A servo measures its output angle with a potentiometer below the output gear, and this small part makes one turn with the other. Datum: the shoulder of the potentiometer's 4 mm shaft. From it a blade rises 1.6 mm, 1.4 mm thick and 4 mm wide. The output gear comes down over our part at assembly: it has a 4.2 mm bore from 0.6 to 2.9 mm, then a slot 3.5 mm long and 1.5 mm wide up to 5.4 mm. At mid-travel, with the potentiometer at the middle of its track, the slot lies at right angles to the blade. Below the gear, up to 0.4 mm, our part turns in a 4.2 mm hole in the servo's case. The two axes may be slightly out of line, because the potentiometer is screwed on separately. Any lost motion shows directly as an aiming error. The only load is the friction of the potentiometer. Travel is 188° from stop to stop, at up to 55 °C around the servo, with gear grease nearby. Quantity: 100,000 a year.

Lost motion and misalignment are the two problems, and a cross-slot coupling answers both. A fork grips the blade and a tongue, at right angles to it, grips the gear's slot. Each can slide along its own length, so a small offset does not bend the potentiometer's shaft.

Both are 0.06 mm tight across: the fork is 1.34 mm wide on a 1.4 mm blade, and the tongue 1.56 mm in a 1.5 mm slot. PA6 gives enough to be pushed on without play, and injection moulding suits such a small shape at this volume. The tongue is 3.2 mm long, 0.3 mm free in its slot.

The body is 3.9 mm round, so it stays clear of the 4.2 mm bore, with two flats 2.9 mm apart; the mould's gate is on one. It ends at 2.6 mm, 0.3 mm short of the slot's face. Fork and tongue have lead-ins, since both fits are tight.

CAD program (build123d, mm):

```python
"""Potentiometer key: a fork on the potentiometer's blade, a tongue in the output gear, each with a lead-in.

z = 0 is the underside of the servo; the shoulder of the potentiometer's shaft, the brief's datum, lies at KEY_Z.
"""

from build123d import *

LEAD_IN = 0.3
KEY_D = 3.9
KEY_Z = 19.9
KEY_L = 2.6
KEY_GRIP, KEY_FLOAT = 0.06, 0.3  # tongue and fork are tight across, so that the feedback has no lost motion, and free along
KEY_TONGUE = (3.5, 1.5, 2.5)  # the gear's slot: long, wide, high; the tongue is KEY_FLOAT shorter and KEY_GRIP wider
KEY_FLAT = 1.45  # from the axis; the gate's vestige stands on it, clear of the output gear
KEY_TOP = KEY_Z + KEY_L
POT_BLADE = 1.4
POT_BLADE_L = 1.6


def up(z):
    return Plane.XY.offset(z)


jaw, depth = (POT_BLADE - KEY_GRIP) / 2, POT_BLADE_L + 0.1
with BuildPart() as key:
    with BuildSketch(up(KEY_Z)):
        Circle(KEY_D / 2)
        Rectangle(KEY_D, 2 * KEY_FLAT, mode=Mode.INTERSECT)
    extrude(amount=KEY_L)
    with BuildSketch(up(KEY_TOP)):
        SlotOverall(KEY_TONGUE[0] - KEY_FLOAT, KEY_TONGUE[1] + KEY_GRIP)
    extrude(amount=KEY_TONGUE[2])
    chamfer(key.edges().group_by(Axis.Z)[-1], 0.4)
    with BuildSketch(Plane.XZ):
        with Locations((0, KEY_Z)):
            Polygon((jaw + LEAD_IN, 0), (jaw, LEAD_IN), (jaw, depth), (-jaw, depth), (-jaw, LEAD_IN), (-jaw - LEAD_IN, 0), align=None)
    extrude(amount=KEY_D, both=True, mode=Mode.SUBTRACT)

result = key.part
```
